This upright is the handle side of a refrigerator's glass door, 1,433 mm high and 40 mm thick, with 5 °C behind it and 25 °C in front, and should pass little heat. From its outer front edge, the double glazing starts 27 mm in, between 3 and 23 mm back, with an 8 mm edge seal to hide; at the rear a gasket 16 mm wide is centred 12.5 mm in, on a barbed foot with a 6.6 mm head and 3.6 mm neck, 4.6 mm deep, and a glazing bead's foot, 4.5 mm deep and 2.05 mm across its one barb, which points to the outer edge, enters 20.75 to 22.8 mm in. The adjoining rails are 46 mm wide in front and 33 mm behind, the handle's M5 threads lie 14 mm in, 185.5 mm above and 242.5 mm below mid-height, with a steel strip 18 × 3 mm inside the stile to spread a 150 N pull, and 3,000 are made yearly.

One section along 1,433 mm calls for extrusion, and PVC conducts roughly a thousandth as much heat as aluminium.

The body is 25 mm wide, which leaves 2 mm beside the glass. In front a lip reaches 10 mm further and so covers the 8 mm seal. The hollow is 22 mm wide, enough for the handle's strip to slide in from the end. Side walls are 1.5 mm and the front is 2 mm.

The gasket's groove has a 4 mm mouth and is 7 mm wide inside, so the barbs catch behind its edges. The bead's foot has only one barb, so its groove must also keep it from shifting toward the glass. With a 1.4 mm wall on that side the mouth would be 2.1 mm wide for a foot 2.05 mm across its barb, and a shift of 0.75 mm would free it. The wall is therefore 1.7 mm and the mouth 1.8 mm: the barb snaps past 0.25 mm, and as the foot can then shift only 0.5 mm, at least 0.25 mm of the barb stays caught. The rails take the same bead, so their designer is asked for the same 1.7 mm wall. The face carries four shallow grooves.

Each end is cut back 46 mm over the 35 mm face. At the body that gives 25 × 46/35 = 32.9 mm, which matches the rail's 33, so one straight cut serves both.

Handle screws pass 5.5 mm holes in front. Behind them, 10.5 mm holes admit screw head and driver, and the gasket then hides them.

The model, in OpenSCAD:

```openscad
// Handle stile.

$fn = 96;

WIDTH = 594;
SIDE = WIDTH / 2;
DOOR_THICK = 40;
DOOR_LOW = 94;
DOOR_HIGH = 1527;
DOOR_HEIGHT = DOOR_HIGH - DOOR_LOW;
DOOR_MID = (DOOR_LOW + DOOR_HIGH) / 2;
// face widths
STILE = 35;
RAIL = 46;
STILE_BODY = 25;
STILE_WALL = 1.5;
GLASS_LIP = 3;
HANDLE_X = -283;
HANDLE_Z = 782;
HANDLE_HOLES = [-214, 214];

// Cutters along y for holes through whatever lies within reach of each place.
module pierce(places, d, reach = 5) {
    for (p = places)
        translate(p)
            rotate([90, 0, 0])
                cylinder(d = d, h = 2 * reach, center = true);
}

// A profile along z; it has this length at x = 0, and each end falls back by slope x.
module mitred(length, slope = 1) {
    intersection() {
        linear_extrude(2 * length, center = true)
            children();
        rotate([90, 0, 0])
            linear_extrude(120, center = true)
                polygon([
                    for (p = [[-20, -1], [60, -1], [60, 1], [-20, 1]])
                        [p[0], p[1] * (length / 2 - slope * p[0])]
                ]);
    }
}

// Hollow PVC: ribbed front, glass lip, a groove for the gasket's dart and one for the bead.
module rail_section(face, body, wall) {
    g = body / 2;
    rear = DOOR_THICK;
    ribs = [
        for (k = [1:4], p = [[-0.8, 0], [0, 0.3], [0.8, 0]])
            [face * k / 6 + p[0], p[1]]
    ];
    bead = [
        // the 1.7 wall beside the glass keeps the bead's single barb caught
        for (p = [[1.7, 0], [1.7, 5], [4.4, 5], [4.4, 1.5], [3.5, 1.5], [3.5, 0]])
            [body - p[0], rear - p[1]]
    ];
    dart = [
        for (p = [[2, 0], [2, 1.5], [3.5, 1.5], [3.5, 5],
                  [-3.5, 5], [-3.5, 1.5], [-2, 1.5], [-2, 0]])
            [g + p[0], rear - p[1]]
    ];
    outline = concat(
        [[0, 0.8], [0.8, 0]],
        ribs,
        [[face - 4, 0], [face, 1.8], [face, GLASS_LIP], [body, GLASS_LIP], [body, rear]],
        bead,
        dart,
        [[0, rear]]
    );
    between = [
        [body - 5.9, rear - 6.5], [body - 5.9, rear - 1.5],
        [g + 5, rear - 1.5], [g + 5, rear - 6.5]
    ];
    chamber = concat(
        [[wall, 2], [body - wall, 2], [body - wall, rear - 6.5]],
        between,
        [[g - 5, rear - 6.5], [g - 5, rear - 1.5], [wall, rear - 1.5]]
    );
    difference() {
        polygon(outline);
        polygon(chamber);
    }
}

STILE_HOLES = [for (z = HANDLE_HOLES) [HANDLE_X + SIDE, HANDLE_Z + z - DOOR_MID]];
handle = true;

module stile() {
    difference() {
        mitred(DOOR_HEIGHT, RAIL / STILE)
            rail_section(STILE, STILE_BODY, STILE_WALL);
        if (handle) {
            pierce([for (p = STILE_HOLES) [p[0], 0, p[1]]], 5.5);
            pierce([for (p = STILE_HOLES) [p[0], DOOR_THICK, p[1]]], 10.5, 10);
        }
    }
}

stile();
```
